- Purpose: turn the fore-and-aft stroke of a rod into the wag of a toy dog's tail, about 20° each way.
- Datum: the wag axis, which runs along the spine, at the point under the tail. Millimetres.
- Two plain bearings on the axis, bore 3.2, centred 5 and 47 forward. They open at the middle of a split body, so the part is laid in from the side.
- Rod: a plate 2 thick, 8.8 to 10.8 to the left of the axis, 60 forward. Its slot is 3.9 wide, slopes at 45° and moves 3.6 either way.
- Tail: a soft core, pushed on from above, whose socket runs from 9 to 17.5 above the axis.
- The body's back has a slot 8.6 wide across the spine and 3.3 long along it, about 6 above the axis. Its front and rear edges keep the part from sliding lengthwise.
- Load: 70 N sideways, 17.5 above the axis, with the rod locked.
- 100,000 a year, indoors, greased.

Tail stem, shaft and arm can be one piece of round wire with two bends. A moulded lever would need a far thicker shaft than a 3.2 mm bearing allows. I use 3 mm wire, which leaves 0.2 mm of play.

The load decides the grade. At the 45° slot it puts 70 x 17.5/9.8 = 125 N on the arm upward, and as much lengthwise. At the front bearing, 13 mm behind, that bends the shaft with 125 x √(13² + 9.8²) = 2,035 N mm, or 770 MPa; with the shaft's twist it is nearer 870. Soft wire would stay bent, and so would common drawn C45, which yields at about 600 MPa. I take hard-drawn spring wire, EN 10270-1 grade SM, with a tensile strength of about 1,600 MPa, and even that must be tested for a lasting bend.

The stem rises 17.5 mm to the end of the core's socket. The shaft runs 60 mm forward, and the arm reaches 14 mm to the left, past the slotted plate. With the plate's middle 9.8 mm from the axis, a 3.6 mm stroke gives atan(3.6/9.8) = 20°.

Both bends have a 4 mm centreline radius. That is small enough to leave the wire straight at the rear bearing's centre and through the slot. The wire is bought zinc coated, since plating can make wire this hard brittle. The part is tumbled briefly to take off burrs; its bare cut ends will do indoors.

The part in FreeCAD (millimetres):

```python
"""Tail lever. A wire crank: upright in the tail, shaft along the spine, and arm.

X is forward, Y to the left, Z up from the floor under the toy; the brief's datum is at (-104, 0, 119.5).
"""

import math
import FreeCAD as App
import Part
from FreeCAD import Vector

TAIL_X = -104
TAIL_Z, TAIL_ARM_X, TAIL_WIRE, TAIL_BEND_R, TAIL_ARM_L, TAIL_WIRE_TOP = 119.5, -44, 3, 4, 14, 137
TAIL_PATH = [
    Vector(TAIL_X, 0, TAIL_WIRE_TOP),
    Vector(TAIL_X, 0, TAIL_Z),
    Vector(TAIL_ARM_X, 0, TAIL_Z),
    Vector(TAIL_ARM_X, TAIL_ARM_L, TAIL_Z),
]

edges = []
start = TAIL_PATH[0]
for before, corner, after in zip(TAIL_PATH, TAIL_PATH[1:], TAIL_PATH[2:]):
    # Right-angled bend, tangent to both legs
    back = (before - corner).normalize()
    ahead = (after - corner).normalize()
    bend_start = corner + back * TAIL_BEND_R
    bend_mid = corner + (back + ahead) * (TAIL_BEND_R * (1 - math.sqrt(0.5)))
    bend_end = corner + ahead * TAIL_BEND_R
    edges.append(Part.LineSegment(start, bend_start).toShape())
    edges.append(Part.Arc(bend_start, bend_mid, bend_end).toShape())
    start = bend_end
edges.append(Part.LineSegment(start, TAIL_PATH[-1]).toShape())

path = Part.Wire(edges)
profile = Part.Wire(Part.makeCircle(TAIL_WIRE / 2, TAIL_PATH[0]))
lever = path.makePipeShell([profile], True, False)

result = lever
Part.show(result)
```
